Each mains pole of an inverter needs a rigid link from the installer's cable stud down to a terminal on the output board. Six sit side by side.

From the centre of the board terminal's top face:
- Board terminal: M5, 12 in diameter.
- Cable stud: M8, 60 back and 26 up, on an insulating block whose near edge is 22 back.
- A 4.2 screw, 37 back and 26 up, holds the link to the block.
- Insulating walls on the block stand 10 to each side of the centre line. The closest neighbouring link is at 24 pitch, and live metal must stay 5.5 apart.
- Current: 100 A continuous at 230 V, in a closed box.
- 120,000 a year.

At 24 pitch with 5.5 of air, a link could be 18.5 wide. A width of 16 keeps 8 between neighbours and 2 to each wall.

Copper ETP 3 thick then gives 48 mm². All the current passes the 4.5 mm screw hole, where 34.5 mm² remain: 2.9 A/mm² at 100 A. The whole link loses about 0.3 W.

The strip is blanked and pierced, then cranked down 26 in one step at 15 from the board terminal. That lies clear of the block's edge and leaves a flat under the M5 washer. Bends have an inside radius of 3, equal to the thickness. Tumbling takes the burrs off the contact faces, and tin keeps them from oxidising.

CAD program (FreeCAD, mm):

```python
"""AC bar. Cranked from its stud down to the output board's terminal, on z = 0.

The terminal's centre is at y = 50; the stud lies back from it, toward -y.
"""

import FreeCAD as App
import Part
from FreeCAD import Vector

CLEAR = {3: 3.4, 4: 4.5, 5: 5.5, 6: 6.6, 8: 9, 10: 11}  # ISO 273 medium

BLOCK_Y = 112
STUD_Y = -10
FIXING_Y = 13
BLOCK_RISE, CRANK_Y = 26, 147  # rise: from the board terminal's face up to the link's seat at the cable stud
AC_TERMINAL_Y = 162
STRAP_W, STRAP_T = 16, 3


def folded(line, t):
    """Section of a sheet t thick with square bends of inside radius t, from the corners of its middle line."""
    line = [Vector(0, y, z) for y, z in line]
    ways = [(b - a).normalize() for a, b in zip(line, line[1:])]
    lefts = [Vector(0, -w.z, w.y) * (t / 2) for w in ways]
    shifts = [lefts[0], *(a + b for a, b in zip(lefts, lefts[1:])), lefts[-1]]
    sides = []
    for side in (-1, 1):
        edges = []
        start = line[0] + shifts[0] * side
        for corner, shift, a, b in zip(line[1:], shifts[1:], ways, ways[1:]):
            r = t if a.cross(b).x * side > 0 else 2 * t
            tip = corner + shift * side
            first, last = tip - a * r, tip + b * r
            centre = first + b * r
            middle = centre + (tip - centre).normalize() * r
            edges.append(Part.LineSegment(start, first).toShape())
            edges.append(Part.Arc(first, middle, last).toShape())
            start = last
        edges.append(Part.LineSegment(start, line[-1] + shifts[-1] * side).toShape())
        sides.append(edges)
    right, left = sides
    head = Part.LineSegment(line[0] + shifts[0], line[0] - shifts[0]).toShape()
    tail = Part.LineSegment(line[-1] - shifts[-1], line[-1] + shifts[-1]).toShape()
    return Part.Face(Part.Wire([*right, tail, *left[::-1], head]))


m, crank, end = STRAP_T / 2, CRANK_Y - BLOCK_Y, AC_TERMINAL_Y - BLOCK_Y
line = [(STUD_Y - 9, BLOCK_RISE + m), (crank, BLOCK_RISE + m), (crank, m), (end + STRAP_W / 2, m)]
section = folded(line, STRAP_T).translated(Vector(-STRAP_W / 2, 0, 0))
bar = section.extrude(Vector(STRAP_W, 0, 0))

ends = [
    e for e in bar.Edges
    if abs(e.Length - STRAP_T) < 1e-4
    and min(abs(e.CenterOfMass.y - y) for y in (line[0][0], line[-1][0])) < 1e-4
]
bar = bar.makeFillet(2, ends)

for y, d, z in ((STUD_Y, 8.4, BLOCK_RISE), (FIXING_Y, CLEAR[4], BLOCK_RISE), (end, 6, 0)):
    bar = bar.cut(Part.makeCylinder(d / 2, STRAP_T, Vector(0, y, z)))

result = bar
Part.show(result)
```
